- Carries the vacuum from an air passage up to a pressure sensor on a circuit board.
- Below: a 5 mm deck with an M5 thread through it; the passage lies beneath. Deck surface is the datum.
- Above: the board's underside at 40 mm. The sensor hangs 3.5 mm below it, with a nozzle 3 mm across and 6 mm long pointing down.
- The board is lowered from above with its sensor, so the joint must plug together blind. An O-ring of 2.8 x 1.5 mm seals the nozzle.
- Valves 28 mm high stand close by; the nearest has a foot, 5 mm high, 5 mm from the post's axis.
- 70% vacuum, no flow, no side load but the push of plugging in.
- Two per gripper, 2,000 a year.

A rigid post lets the sensor plug in as the board comes down, where a hose would have to be pushed on by hand under it. It is 36.2 mm tall, so 0.3 mm stays free below the sensor and the board rests on its own supports.

I turn it from 8 mm hexagon bar in 6061. The hexagon is left only on the top 4 mm, above the 28 mm valves, where a spanner reaches it. The rest is 6.5 mm round and clears the valve foot by 1.75 mm.

The O-ring seat is 5.4 mm across. Round a 3 mm nozzle that leaves 1.2 mm for the 1.5 mm cord, a 20% squeeze, and a small bevel leads the ring in.

A 2 mm hole through all 41.2 mm would be 20 diameters deep. So a 3.4 mm socket goes 22 mm down from the top and takes the nozzle, and the small drill has only 19.2 mm left.

CAD program (CadQuery, mm):

```python
"""Sensor post. It stands on z = 0, screwed in by its M5 stud with thread sealant."""

import math

import cadquery as cq

LEAD_IN = 0.5
STANDOFF_L = 40
SENSOR_T = 3.5
POST_L, POST_D, POST_AF, POST_HEX, POST_BORE = STANDOFF_L - SENSOR_T - 0.3, 6.5, 8, 4, 2
POST_STUD, POST_RELIEF_D, POST_RELIEF_L, POST_SOCKET_D, POST_SOCKET = 5, 3.9, 1.2, 3.4, 22
POST_SEAT_D = 5.4
POST_SEAT = 2
POST_LEAD_IN = 0.3


def turned(points):
    """The round piece, from its half section as (radius, height)."""
    return cq.Workplane("XZ").polyline(points).close().revolve()


def hexagon(across_flats, height, z=0):
    across_corners = across_flats / math.cos(math.pi / 6)
    return cq.Workplane("XY", origin=(0, 0, z)).polygon(6, across_corners).extrude(height)


neck, tip = POST_L - POST_HEX, -POST_STUD
post = (
    turned([(0, tip), (2, tip), (2.5, tip + LEAD_IN), (2.5, -POST_RELIEF_L), (POST_RELIEF_D / 2, -POST_RELIEF_L), (POST_RELIEF_D / 2, 0),
            (POST_D / 2, 0), (POST_D / 2, neck), (0, neck)])
    .union(hexagon(POST_AF, POST_HEX, neck))
    .faces(">Z").workplane(origin=(0, 0, POST_L)).hole(POST_BORE)
    .faces(">Z").workplane(origin=(0, 0, POST_L)).hole(POST_SOCKET_D, POST_SOCKET)
    .faces(">Z").workplane(origin=(0, 0, POST_L))
    .cskHole(POST_SEAT_D, POST_SEAT_D + 2 * POST_LEAD_IN, 90, POST_SEAT)
)

result = post
```
